A patrol robot's sprayer rack has two steel side plates, 140 mm apart, and needs two shelves between them: one for a pump, and 125 mm higher one for a 2 litre bottle. The same piece should serve both. From the shelf's centre, the pump stands on two M4 screws 18 mm to each side and is 52 mm across. The bottle's foot is 78 mm by 118 mm, with the longer side across the rack. Its outlet coupling, and on the lower shelf the hose's grommet, each need a 20 mm hole 42 mm to the right. The full bottle weighs 2.2 kg and must not slide off when the robot brakes; allow 5 g over sills. Two bars across the front of the rack keep it from tipping. Disinfectant will be spilt on it. That makes 200 shelves a year.

Both shelves become one part if each carries the other's holes: two of 4.5 mm for the pump and one of 20 mm for coupling or grommet. The 20 mm hole stays 6 mm clear of the pump's body.

The shelf is mild steel, 1.9 mm thick, laser cut and bent, then welded between the side plates and powder coated against the disinfectant. Front and rear edges turn up by 11 mm. These lips are 84 mm apart inside, so the bottle's 78 mm foot drops in with 3 mm to spare each way and can't slide off under braking. The side plates close the other two ends.

Left open, the upper shelf's two pump holes would drip spilt disinfectant right onto the pump: they lie 18 mm from the centre, and the pump below reaches out to 26 mm. So the shelf has two 5 mm drain holes, 64 mm to each side of its centre. Their inner edges are at 61.5 mm, 2.5 mm outside the bottle's foot and 35.5 mm clear of the pump's body, and the welds to the side plates keep clear of them. On the upper shelf the pump holes are filled flush with silicone sealant after coating.

At 5 g the bottle presses with 108 N. Spread over its 118 mm foot, in the middle of the 140 mm span, that is 2.2 N m, or 41 MPa in the flat floor alone; the lips make it stiffer still.

The model, in CadQuery:

```python
"""Rack shelf."""

import cadquery as cq

THIN = 1.9
CLEAR = {3: 3.4, 4: 4.5, 5: 5.5, 6: 6.6, 8: 9}  # clearance holes by thread
RACK_HALF = 70
RACK_SHELF_L = 88
PUMP_SCREWS = ((0, -18), (0, 18))
OUTLET_Y = -42
SHELF_HOLE = 20
DRAINS, DRAIN_HOLE = ((0, -64), (0, 64)), 5  # beside the bottle's foot, and clear of the pump below


def make_rack_shelf():
    inside = (
        cq.Workplane("XY")
        .box(RACK_SHELF_L - 2 * THIN, 2 * RACK_HALF, 11, centered=(True, True, False))
        .edges("|Y and <Z")
        .fillet(THIN)
    )
    return (
        cq.Workplane("XY")
        .box(RACK_SHELF_L, 2 * RACK_HALF, 11 + THIN, centered=(True, True, False))
        .edges("|Y and <Z")
        .fillet(2 * THIN)
        .translate((0, 0, -THIN))
        .cut(inside)
        .pushPoints(PUMP_SCREWS)
        .hole(CLEAR[4])  # filled with silicone sealant on the upper shelf
        .pushPoints([(0, OUTLET_Y)])
        .hole(SHELF_HOLE)
        .pushPoints(DRAINS)
        .hole(DRAIN_HOLE)
    )


result = make_rack_shelf()
```
